The fixed electrode of a spot welding gun stands in a clamp and turns a right angle to face its moving partner. Its foot goes into an upright socket, 39.5 mm in diameter and 54 mm deep, over a 14 × 2.5 mm O-ring. From the centre of the socket's mouth, the weld line lies 110 mm up. On that line, 76 mm to one side of the socket's axis, begins a 1:10 socket of 15.75 mm for a bought cap adapter, facing away from the axis. The weld pushes back along the line with 4.5 kN each time, and 9 kN in rare peaks. The piece carries the weld current, and cooling water must flow up a 6 mm inner tube and return round it. Demand is 1,500 a year.

The clamp sees the greatest moment, 4.5 kN × 110 mm = 495 N m. A 40 mm tube with a 12 mm bore, ground to 39.44 mm at the foot, has a modulus of 5,970 mm³. That gives 83 MPa, and 166 MPa at the peak. Soft copper yields at about 70 MPa, so I choose CuCr1Zr, taken to yield at 270 MPa when aged.

The 64 mm bend stretches the outside by 20 / 64 = 31 %, which only the soft state allows. So the tube is bent solution-annealed, then aged, and only then are the foot ground and the taper cut. The furnace cannot disturb the fits. Each lot's hardness must be tested.

The bore leaves 85 mm² round the inner tube for returning water. The ground length ends 12 mm above the socket, clear of the bend. The adapter's taper is 22 mm deep, 2 mm more than the adapter needs, so it seats on its cone.

The model, in CadQuery:

```python
"""Fixed shank. Z is up, and the centre of the clamp socket's mouth lies at (1244, 0, 38). The weld line runs along X at Z = 148, and the adapter's socket faces -X."""

import cadquery as cq

CONE = 0.1  # electrode tapers, ISO 1089
TIP_Z = 148
FIXED_TIP = 1134
FIXED_X = 1244
FIXED_BEND = 64
ARM_BLOCK_TOP = 38
FIXED_D, FIXED_SOCKET, FIXED_DEEP = 40, 39.5, 54
ELECTRODE_BORE = 12
NOSE = 34

TUBE_SLIP = 0.06
DRAW = 2  # left under each taper, so that it seats on its cone
ADAPTER_D, ADAPTER_DEPTH = 15.75, 20 + DRAW  # ISO 1089, for 16 mm adapters
FOOT_D = FIXED_SOCKET - TUBE_SLIP
FOOT_LOW, FOOT_TOP = ARM_BLOCK_TOP - FIXED_DEEP, ARM_BLOCK_TOP + 12


def bent_tube(d, bore, low, tip):
    path = (
        cq.Workplane("XZ")
        .moveTo(FIXED_X, low)
        .lineTo(FIXED_X, TIP_Z - FIXED_BEND)
        .tangentArcPoint((FIXED_X - FIXED_BEND, TIP_Z), relative=False)
        .lineTo(tip, TIP_Z)
    )
    return (
        cq.Workplane("XY", origin=(FIXED_X, 0, low))
        .circle(d / 2)
        .circle(bore / 2)
        .sweep(path)
    )


mouth = FIXED_TIP + NOSE
shank = bent_tube(FIXED_D, ELECTRODE_BORE, FOOT_LOW, mouth)

foot = (
    cq.Workplane("XY", origin=(FIXED_X, 0, FOOT_LOW))
    .circle(FOOT_D)
    .circle(FOOT_D / 2)
    .extrude(FOOT_TOP - FOOT_LOW)
)

adapter_socket = (
    cq.Workplane("XZ", origin=(mouth, 0, TIP_Z))
    .polyline([
        (0, 0),
        (ADAPTER_DEPTH, 0),
        (ADAPTER_DEPTH, (ADAPTER_D - CONE * ADAPTER_DEPTH) / 2),
        (0, ADAPTER_D / 2),
    ])
    .close()
    .revolve(360, (0, 0, 0), (1, 0, 0))
)

result = shank.cut(foot).cut(adapter_socket)
```
